This pinion turns the steering ring of a driverless truck's drive wheel. Heights are from the ring's lower face, in mm.

- Ring: 96 teeth, module 3, 20°, 25 wide. The pinion's axis is 171 from the ring's.
- A gearbox shaft comes down from above: 22 in diameter, with a shoulder at 46 and its end at −1.7. It has a 6 mm parallel key, 36 long, and an M6 thread in its end for a screw and a 32 mm washer.
- A fixed bearing ring, 300 across and concentric with the steering ring, starts at height 35.
- The reduction is 5.33:1. Peak torque on the pinion is 109 Nm, in both directions, with frequent reversals.
- It must come off downward for service.
- Open to floor dust. 150 a year.

A reduction of 5.33 from 96 teeth means 18, just enough to avoid undercut at 20°. The tooth force is 109 / 0.027 = 4.0 kN. Teeth 30 mm wide cover the ring's 25 with some to spare at both ends, and over the 25 mm in mesh see about 4,030 / (25 × 3 × 0.31) = 173 MPa at the root.

The bearing ring shapes the rest. Its edge is 21 mm from the pinion's axis, while the teeth reach out 30. So the toothed part ends at height 28, 7 mm below that ring, and a slimmer hub of 38 mm continues up to the shoulder, passing the ring with 2 mm to spare.

In all the pinion is 48 mm long and the shaft's seat 47.7, so the end washer presses on the pinion and not on the shaft. The keyway runs right through, 2.8 mm deep, and can be broached.

The material is 42CrMo4, turned and hobbed. The teeth are induction hardened against dust and reversals, and the bore is ground afterwards.

CAD program (build123d, mm):

```python
"""Steering pinion. z is up, from the pinion's lower face, which lies 2 mm below the ring's."""

from math import acos, cos, degrees, pi, radians, sin, tan
from build123d import *

SIDES = (-1, 1)


def polar(r, angle, centre=(0, 0)):
    return centre[0] + r * cos(radians(angle)), centre[1] + r * sin(radians(angle))


MODULE = 3
PINION_TEETH = 18
BACKLASH = 0.15
PINION_W = 30
PINION_HUB = 18
PINION_BORE = 22
PINION_KEY = (6, 3.5, 2.8)


def outline(*points, plane=Plane.XY):
    """A sketch through the corners (u, v); (u, v, r) is a rounded corner."""
    with BuildSketch(plane) as sketch:
        Polygon(*[p[:2] for p in points], align=None)
        for p in points:
            if len(p) > 2:
                fillet(sketch.vertices().sort_by_distance((*p[:2], 0))[0], p[2])
    return sketch.sketch


def rectangle(u0, u1, v0, v1, r=0, plane=Plane.XY):
    return outline(*[(u, v, r) if r else (u, v) for u, v in ((u0, v0), (u1, v0), (u1, v1), (u0, v1))], plane=plane)


def profile(*points):
    """A half section through (diameter, z), to be revolved about Z."""
    return outline(*[(d / 2, z) for d, z in points], plane=Plane.XZ)


def studs(points, d, length, plane=Plane.XY, mode=Mode.ADD):
    with Locations(plane), Locations(*points):
        Cylinder(d / 2, length, align=(Align.CENTER, Align.CENTER, Align.MIN), mode=mode)


def block(x0, x1, y0, y1, z0, z1, r=0, mode=Mode.ADD):
    extrude(rectangle(x0, x1, y0, y1, r, Plane.XY.offset(z0)), z1 - z0, mode=mode)


def round_bar(d, z0, z1, mode=Mode.ADD):
    studs([(0, 0)], d, z1 - z0, Plane.XY.offset(z0), mode)


def teeth(count):
    """A 20 degree involute spur gear with a tooth on +X."""
    pitch, angle = MODULE * count / 2, radians(20)
    base, root, tip = pitch * cos(angle), pitch - 1.25 * MODULE, pitch + MODULE
    involute = lambda a: tan(a) - a
    half = lambda r: degrees((pi * MODULE / 2 - BACKLASH) / (2 * pitch) + involute(angle) - involute(acos(min(base / r, 1))))
    start = max(base, root)
    flank = [start + (tip - start) * f for f in (0, 0.1, 0.3, 0.65, 1)]
    step = 360 / count
    with BuildLine() as tooth:
        for s in SIDES:
            points = [polar(r, s * half(r)) for r in flank]
            ThreePointArc(*points[:3])
            ThreePointArc(*points[2:])
            if start > root:
                Line(polar(root, s * half(start)), points[0])
        ThreePointArc(*[polar(tip, s * half(tip)) for s in (-1, 0, 1)])
        ThreePointArc(polar(root, half(start)), polar(root, step / 2), polar(root, step - half(start)))
    with BuildSketch() as gear:
        add(Face(Wire([edge.rotate(Axis.Z, k * step) for k in range(count) for edge in tooth.edges()])))
    return gear.sketch


bore = PINION_BORE
key = PINION_KEY

with BuildPart() as gear:
    top, (wide, _, deep) = PINION_W + PINION_HUB, key
    extrude(teeth(PINION_TEETH), PINION_W)
    round_bar(38, PINION_W, top)
    revolve(profile((0, 0), (bore, 0), (bore, top - 0.5), (bore + 1, top), (0, top)), Axis.Z, mode=Mode.SUBTRACT)
    block(0, bore / 2 + deep, -wide / 2, wide / 2, 0, top, mode=Mode.SUBTRACT)

result = gear.part
```
